In a chain latch, a cam lever squeezes a coil spring along an 8 mm draw screw, and this part passes the force from one to the other. The spring is 25 mm outside and 15 inside, 49 mm long free and 42 when shut. The cam is hard-anodised aluminium of 20 mm radius with two cheeks, each 5 mm wide and 14 mm apart, that straddle the screw; as the lever swings, their contact slides sideways across this part. Force peaks at about 1,430 N. It is worked by hand with a little paste, in dust, a few dozen times a day; 100 pieces a year.

The cam rubs under load with little lubricant, so I want a bearing metal against its hard coat: phosphor bronze, turned and drilled from bar in one piece.

The cheeks reach 12 mm from the screw's axis, so a 28 mm flange carries their full width when the latch is shut, and it covers the 25 mm spring. Cheek centres at 9.5 mm and the spring's mean radius of 10 mm nearly line up. Only the coil's load beside the cheeks bends the flange: 715 N × 6.4 mm on a section of 19.8 × 4 mm gives 87 MPa, even without the spigot's help.

Sideways rubbing tries to tilt the part. A 14.5 mm spigot runs 24 mm into the spring and centres it with 0.25 mm all round. With the flange it makes a guide 28 mm long on the screw; an 8.2 mm bore then allows a tilt of 0.2/28, or 0.4°. The spigot's end is chamfered to enter the coils.

The part in CadQuery (millimetres):

```python
"""Thrust sleeve. Slides on the draw screw, between cam and spring"""

import cadquery as cq

DRAW_D = 8
SLEEVE_FLANGE, SLEEVE_SPIGOT = (28, 4), (14.5, 24)

result = (
    cq.Workplane("XY")
    .circle(SLEEVE_FLANGE[0] / 2)
    .extrude(SLEEVE_FLANGE[1])
    .union(
        cq.Workplane("XY")
        .circle(SLEEVE_SPIGOT[0] / 2)
        .extrude(-SLEEVE_SPIGOT[1])
        .faces("<Z")
        .chamfer(0.8)
    )
    .cut(
        cq.Workplane("XY", origin=(0, 0, -SLEEVE_SPIGOT[1]))
        .circle((DRAW_D + 0.2) / 2)
        .extrude(SLEEVE_SPIGOT[1] + SLEEVE_FLANGE[1])
    )
)
```
